The tractor's top link, or a quick hitch's upper hook, holds a mounted sprayer by this pin. The driver takes it out and puts it back by hand.

- Category 1 hitch: 19 mm diameter.
- It passes through two 12 mm thick lugs with 19.7 mm holes. There is 52 mm between the lugs and 76 mm over their outer faces.
- An 11 mm linch pin, put through crosswise outside the second lug, keeps it in.
- Pull: 6.8 kN midway between the lugs, with field bumps included.
- Mud, rain and farm chemicals.
- 1,200 a year.

With the diameter set by the hitch, the question is whether the steel bears the bending. Between the lugs' middles the span is 64 mm, so 6.8 kN × 64/4 = 109 N m. On a 19 mm round (673 mm³) that is 162 MPa, which C45 carries without hardening.

It is turned from bar, cross-drilled and zinc-plated; paint would rub off in the lugs. A 28 mm head, 14 mm long, stops against the first lug and gives fingers something to hold. The cross hole is 11.5 mm, centred 85 mm from the head, so it starts 3 mm beyond the second lug and the linch pin goes in without a fight. The shaft is 102 mm long, and its last 4 mm taper to 14 mm to find the second lug.

CAD program (CadQuery, mm):

```python
"""Top pin."""

import cadquery as cq

LINCH_HOLE = 11.5
TOP_PIN_D, TOP_PIN_L, TOP_PIN_HEAD, TOP_LINCH_AT = 19, 102, (28, 14), 85


def turned(*outline):
    """A round body along z through the points (diameter, z)."""
    points = [(0, outline[0][1]), *[(d / 2, z) for d, z in outline], (0, outline[-1][1])]
    return cq.Workplane("XZ").polyline(points).close().revolve(360, (0, 0), (0, 1))


TOP_PIN = [(TOP_PIN_HEAD[0] - 4, -TOP_PIN_HEAD[1]), (TOP_PIN_HEAD[0], 2 - TOP_PIN_HEAD[1]), (TOP_PIN_HEAD[0], -1), (TOP_PIN_HEAD[0] - 2, 0),
           (TOP_PIN_D, 0), (TOP_PIN_D, TOP_PIN_L - 4), (TOP_PIN_D - 5, TOP_PIN_L)]

linch_hole = cq.Workplane("YZ", origin=(0, 0, TOP_LINCH_AT)).circle(LINCH_HOLE / 2).extrude(20, both=True)

result = turned(*TOP_PIN).cut(linch_hole)
```
